- Holds two battery packs on top of a drone, under a cover.
- Datum: the middle of the tray's upper face; x along the packs.
- Packs: 190 x 76 x 63 mm, 1.95 kg each, side by side with centres at y ±44. They stand on 4 mm pads and are changed every flight.
- They must not slide endways. A 3 mm foam strip, 12 mm high, goes at each end.
- Two 20 mm straps at x ±45 pass round the tray and both packs.
- Posts below: M3 threads at (±80, ±70), 15 mm high.
- A compass mast stands at (-68, 0). Its 6.6 mm spigot goes down through the tray, with M3 threads 8 mm to each side along x.
- Load: 115 N endways in a hard landing, 3 g on both packs.
- 200 a year.

Straps hold the packs down but let them creep endways, so the tray gets a lip at each end. It is one piece of 1.5 mm 5052, laser-cut and bent twice; this alloy takes the tight 1.5 mm inside radius. Being non-magnetic, it also suits the compass.

The lips stand 196 mm apart inside: 190 mm of pack and two 3 mm strips. At 16 mm overall they back the whole strip. A 115 N push, about 10 mm above the middle of the floor's thickness, gives 1,150 N mm over 168 x 1.5² / 6 = 63 mm³, or 18 MPa.

The width of 168 mm covers both packs, which span 164 mm. The long sides stay flat, so the straps lie round them and the packs lift out sideways. Six openings, 38 x 58 mm, save about 50 g. The lips' upper corners are rounded to 4 mm for the hands that change the packs.

CAD program (FreeCAD, mm):

```python
"""Battery tray. Its two lips stop the packs endways.

The origin is the middle of the underside; the brief's datum, on the upper face, lies at z = 1.5.
"""

import FreeCAD as App
import Part
from FreeCAD import Vector

TRAY_L = 196
TRAY_W = 168
TRAY_T = 1.5
TRAY_LIP = 16
TRAY_CORNER = 4
TRAY_POSTS = [(x, y) for x in (80, -80) for y in (70, -70)]
PACK_Y = 44
STRAP_X = 45
MAST_X = -68
MAST_SCREW_AT = 8
MAST_HOLE = 7
CLEAR = {3: 3.2, 4: 4.2, 5: 5.2}
MAST_SCREWS = [(MAST_X + side * MAST_SCREW_AT, 0) for side in (1, -1)]


def tray_openings():
    openings = []
    for x in (0, STRAP_X + 5, -STRAP_X - 5):
        for y in (PACK_Y - 4, 4 - PACK_Y):
            window = Part.makeBox(38, 58, TRAY_T, Vector(x - 38 / 2, y - 58 / 2, 0))
            uprights = [e for e in window.Edges if abs(e.Length - TRAY_T) < 1e-6]
            openings.append(window.makeFillet(8, uprights))
    openings.append(Part.makeCylinder(MAST_HOLE / 2, TRAY_T, Vector(MAST_X, 0, 0)))
    for x, y in MAST_SCREWS + TRAY_POSTS:
        openings.append(Part.makeCylinder(CLEAR[3] / 2, TRAY_T, Vector(x, y, 0)))
    return Part.makeCompound(openings)


def round_bottomed_box(length, z, radius):
    """A box across the tray's width, its two lower long edges rounded."""
    box = Part.makeBox(length, TRAY_W, TRAY_LIP, Vector(-length / 2, -TRAY_W / 2, z))
    bends = [e for e in box.Edges
             if abs(e.CenterOfMass.z - z) < 1e-6 and abs(e.Length - TRAY_W) < 1e-6]
    return box.makeFillet(radius, bends)


tray = round_bottomed_box(TRAY_L + 2 * TRAY_T, 0, 2 * TRAY_T)
tray = tray.cut(round_bottomed_box(TRAY_L, TRAY_T, TRAY_T))
lip_corners = [e for e in tray.Edges
               if abs(e.CenterOfMass.z - TRAY_LIP) < 1e-6 and abs(e.Length - TRAY_T) < 1e-6]
tray = tray.makeFillet(TRAY_CORNER, lip_corners)
tray = tray.cut(tray_openings())

result = tray
Part.show(result)
```
